Inside a toy quadcopter's belly one part has to house the battery and carry the main board. 100,000 a year. Datum: middle of the craft, y forward, z = 0 at the shell seam.

The 14 g cell, 42 x 25 x 7.5 mm, lies on the door at z = -13.55, centred at y = 3.2, and comes out downward. Foam pads 2 mm thick, above it and in front, should be squeezed by 0.65 mm. Behind the cell lies a plug pair of 12 x 3.6 x 6.4 mm; its 7 mm socket half is fed down from the board at assembly.

The board's underside is at z = 0.8, its holes at (±11, ±17). Tapping screws of 1.7 x 5 mm hold both board and tray. The lower shell has bosses at (±17.5, 0) up to z = -4.7 and its floor at z = -13.6, with a hatch 28 mm wide from y = -31 to 26.5. The door's latch, 14 mm wide, stands up in front of the hatch from y = 27.1. The door pushes 0.6 mm past flush to latch. Its 2 mm hinge pins lie in open cups at y = -33.9, z = -15, from x = ±8.3 to ±10.8, and must not lift out. Expect 1 m falls and a warm cell.

An upturned box does both jobs: the cell pulls out below and the board stands on the roof. ABS keeps the posts stiff and the roof flat, and injection moulding forms everything in one piece with 1 mm walls.

The roof's underside is at z = -4.7, which squeezes the upper pad by 0.65 mm. The bay is 26.2 mm wide and 55.5 mm long. Two stops behind the cell keep it off the plugs. The walls end at z = -12.95, so the door can travel its extra 0.6 mm.

Two ears rest on the shell's bosses. Windows in the side walls let the mould's core reach under them without slides. As two screws in line would let the tray rock, it also has feet on the shell's floor at both ends. The rear ones reach over the hinge pins with 0.1 mm of play and keep them in their cups.

Four posts carry the board. Five slots of 15 by 4 mm vent the cell, and the socket passes through the rear one.

The part in build123d (millimetres):

```python
"""Battery tray."""

import functools
import math
from build123d import *

CORNERS = [(1, 1), (1, -1), (-1, -1), (-1, 1)]  # front right, rear right, rear left, front left
WALL = 0.9
DOOR_WALL = 0.95
DRAFT, PIN_DRAFT = 1, 0.6
PLAY = 0.1  # between mouldings that nest
PILOT_D = 1.35
CLEAR_D = 1.9
BOSS_D = 3.8
LEAD_IN = 0.3
BELLY_Z = -14.5
FLOOR_Z = BELLY_Z + WALL
BAY_Z = BELLY_Z + DOOR_WALL
CELL_L = 42
CELL_H = 7.5
BAY_W, BAY_REAR, BAY_FRONT, STOP_W = 26.2, -29.9, 25.6, 4
PAD_H = 2
PAD_SQUEEZE = 0.65
CELL_Y = BAY_FRONT - PAD_H + PAD_SQUEEZE - CELL_L / 2 - PLAY / 2
ROOF_Z = BAY_Z + CELL_H + PAD_H - PAD_SQUEEZE
TRAY_SCREWS, TRAY_EAR_W, TRAY_WINDOW, TRAY_WALL = [(17.5, 0), (-17.5, 0)], 6, 28, 1
TRAY_VENTS = [-20, -12.5, -5.5, 13.5, 20]
VENT_L = 15
VENT_W = 2
HATCH_FRONT = 26.5
DOOR_GAP = 0.25
HINGE_Y = -33.9
HINGE_DROP = 0.5
HINGE_W = 16
HINGE_PIN_D = 2
HINGE_PIN_L = 2.8
HINGE_Z = BELLY_Z - HINGE_DROP  # under the belly, so that the door folds right back
HINGE_SEAT = HINGE_PIN_D / 2 + PLAY
LATCH_W = 14
LATCH_OVERTRAVEL = 0.6  # the door goes this far past flush, against the cell's pad, before it meets the tray: so the barb snaps over
TRAY_Z = BAY_Z + LATCH_OVERTRAVEL
BOARD_Z = 0.8
BOARD_SCREWS = [(11 * sx, 17 * sy) for sx, sy in CORNERS]


def post(d, z0, z1, draft=DRAFT):
    """A round boss or core from z0, where it is d across, widening to its root at z1."""
    r = d / 2 + abs(z1 - z0) * math.tan(math.radians(draft))
    base = Plane((0, 0, z0), z_dir=(0, 0, z1 - z0))
    return Solid.make_cone(d / 2, r, abs(z1 - z0), base) if draft else Solid.make_cylinder(r, abs(z1 - z0), base)


def pilot(z0, z1, draft=0):
    """The cored hole of a tapping screw, with its lead-in, from its mouth at z0."""
    mouth = Solid.make_cone(PILOT_D / 2 + LEAD_IN, PILOT_D / 2, LEAD_IN, Plane((0, 0, z0), z_dir=(0, 0, z1 - z0)))
    return post(PILOT_D, z0, z1, -draft).fuse(mouth)


def slab(sketch, z0, z1, draft=0):
    """A sketch raised from z0 to z1, narrowing on the way by the draft."""
    return extrude((Pos(0, 0, z0) * sketch).faces(), abs(z1 - z0), dir=(0, 0, z1 - z0), taper=draft, mode=Mode.PRIVATE)


def box(x, y, z):
    """A block between the two values given for each axis."""
    return Solid.make_box(*(abs(b - a) for a, b in (x, y, z)), Plane((min(x), min(y), min(z))))


def tray_body(wall):
    """The tray's outside (wall = TRAY_WALL), the bay in it (0), or a surface between the two."""
    with BuildSketch(mode=Mode.PRIVATE) as plan:
        with Locations((0, (BAY_REAR + BAY_FRONT) / 2)):
            RectangleRounded(BAY_W + 2 * wall, BAY_FRONT - BAY_REAR + 2 * wall, 0.6 + wall)
    return slab(plan.sketch, TRAY_Z, ROOF_Z + wall, DRAFT)


def tray_notches():
    """The windows in the tray's sides, open at the bottom."""
    window = Trapezoid(TRAY_WINDOW, ROOF_Z - TRAY_Z, 90 - 3 * DRAFT, align=(Align.CENTER, Align.MIN), mode=Mode.PRIVATE)
    return [extrude(Plane((s * (BAY_W / 2 - 1), CELL_Y, TRAY_Z), (0, s, 0), (s, 0, 0)) * window, 12, mode=Mode.PRIVATE) for s in (1, -1)]


@functools.cache
def make_battery_tray():
    notches = tray_notches()
    with BuildPart() as tray:
        add(tray_body(TRAY_WALL))
        with BuildSketch(Plane.XY.offset(ROOF_Z)):
            SlotCenterToCenter(2 * TRAY_SCREWS[0][0], TRAY_EAR_W)
        extrude(amount=TRAY_WALL)
        for s in (1, -1):  # feet on the shell's floor, so that the tray can't rock on its two screws; the rear ones keep the door's pins in their cups
            add(box((s * (LATCH_W / 2 + 1.5), s * (BAY_W / 2 - 1)), (HATCH_FRONT, HATCH_FRONT + 2.5), (FLOOR_Z, TRAY_Z + 1.2)))
            keeper = (s * (HINGE_W / 2 + 2 * DOOR_GAP), s * (HINGE_W / 2 + HINGE_PIN_L - PLAY))
            add(box(keeper, (HINGE_Y - 2, BAY_REAR - 0.7), (FLOOR_Z, TRAY_Z + 1.2)))
            add(box(keeper, (HINGE_Y - 0.9, HINGE_Y + 0.9), (HINGE_Z + HINGE_SEAT, FLOOR_Z)))
        add(tray_body(0), mode=Mode.SUBTRACT)
        add(notches, mode=Mode.SUBTRACT)
        for s in (1, -1):  # stops behind the cell
            with BuildSketch(Plane.XY.offset(ROOF_Z)):
                with Locations((s * (BAY_W / 2 - STOP_W / 2 + 0.3), CELL_Y - CELL_L / 2)):
                    Rectangle(STOP_W, TRAY_WALL + 0.1, align=(Align.CENTER, Align.MAX))
            extrude(amount=BAY_Z + 1 - ROOF_Z, taper=PIN_DRAFT)
        with Locations(*BOARD_SCREWS):
            add(post(BOSS_D, BOARD_Z, ROOF_Z + TRAY_WALL))
            add(pilot(BOARD_Z, ROOF_Z + 0.7), mode=Mode.SUBTRACT)
        with BuildSketch(Plane.XY.offset(ROOF_Z)):
            with Locations(*((0, y) for y in TRAY_VENTS)):
                SlotOverall(VENT_L, 2 * VENT_W)
            with Locations(*TRAY_SCREWS):
                Circle(CLEAR_D / 2)
        extrude(amount=TRAY_WALL, mode=Mode.SUBTRACT)
    return tray.part


result = make_battery_tray()
```
